A robotic mower steers by a lidar whose dome stands on its highest point. Branches hit it there, and the mower lies on it when the owner turns it over to change blades. This part protects the dome.

Datum: centre of the flat top of the plinth that carries it.

- Dome: 40 mm diameter, 21 mm high, not to be touched.
- Plinth: flat from 21 to 32 mm radius, 2.5 mm thick. Screws of 2.9 mm can come up through it wherever the part needs them.
- The lidar looks all round. Hide as little as possible, and nothing straight ahead or straight behind.
- Load: 213 N down on the top.
- Outdoors, in full view. 30,000 a year.

The legs must be thin to look past and still carry 213 N, which points to metal. Die-cast A380 gives the whole cage in one piece, and paint finishes it.

Four legs join a crown 26 mm above the plinth. They stand 38° either side of straight ahead and straight behind, so both directions stay open. Each is 6 mm wide at the foot and narrows upward by its 1.5° draft. At the foot's inner face, 23.3 mm from the centre, a leg hides 2 × atan(3 / 23.3) = 15°.

With the load shared, each leg takes 53 N. Where it bends into the crown it is about 4.8 x 3.9 mm; with an 11 mm lever from the middle of the foot that makes 53 × 11 / 12.2 = 48 MPa, just under a third of the alloy's yield.

The crown clears the dome by 1.8 mm. The feet are 6.7 mm deep radially, enough for a cored screw hole 8 mm deep in each. These holes narrow from 2.6 mm at the mouth to 2.45 mm at the end. That is 0.25 mm wider than for plastic: in metal, a 2.9 mm thread-forming screw would jam or snap in a hole of 2.35 to 2.2 mm.

The model, in CadQuery:

```python
"""Lidar cage. X forward, Y to the left, Z up; the origin is on the dome's axis, 310 mm below the flat top of the plinth."""

import math
import cadquery as cq

SMALL_PILOT = 2.3
PLINTH_TOP = 310
CAGE_R, CAGE_TOP, CAGE_LEGS, CAGE_LEG_WIDTH = 29, 336, (38, 142, 218, 322), 6


def slope(degrees):
    return math.tan(math.radians(degrees))


def rod(at, d, length, draft):
    """A round pin or hole upward from a point; with a draft it grows along its way."""
    return cq.Solid.makeCone(d / 2, d / 2 + length * slope(draft), length, cq.Vector(*at), cq.Vector(0, 0, 1))


def pilot(mouth, depth, d):
    """The cored hole for a thread-forming screw."""
    return rod(mouth, d + 0.05, depth, -0.55)


def cage_feet():
    return [((CAGE_R - 2.5) * math.cos(math.radians(a)), (CAGE_R - 2.5) * math.sin(math.radians(a))) for a in CAGE_LEGS]


def cage_dome(foot=CAGE_R + 1, shoulder=CAGE_R - 3, top=CAGE_TOP, corner=18):
    lean = math.atan2(foot - shoulder, top - PLINTH_TOP)
    reach = corner * math.tan((math.pi / 2 - lean) / 2)  # from the sharp shoulder to the ends of its rounding
    return (
        cq.Workplane("XZ")
        .moveTo(0, PLINTH_TOP)
        .lineTo(foot, PLINTH_TOP)
        .lineTo(shoulder + reach * math.sin(lean), top - reach * math.cos(lean))
        .tangentArcPoint((shoulder - reach, top), relative=False)
        .lineTo(0, top)
        .close()
        .revolve(360, (0, 0, 0), (0, 1, 0))
    )


def cage_room():
    return cage_dome(CAGE_R - 5.7, CAGE_R - 7.5, CAGE_TOP - 3.2, 13.5)


leg = (
    cq.Workplane("XY", origin=(0, 0, PLINTH_TOP))
    .moveTo(22.5, 0)
    .rect(35, CAGE_LEG_WIDTH)
    .extrude(CAGE_TOP + 1 - PLINTH_TOP, taper=1.5)
)
spider = cq.Workplane(obj=rod((0, 0, PLINTH_TOP), 33, 30, -2))
for a in CAGE_LEGS:
    spider = spider.union(leg.rotate((0, 0, 0), (0, 0, 1), a))

cage = cage_dome().cut(cage_room()).intersect(spider)
for x, y in cage_feet():
    cage = cage.cut(pilot((x, y, PLINTH_TOP), 8, SMALL_PILOT + 0.25))  # wider than in plastic

result = cage
```
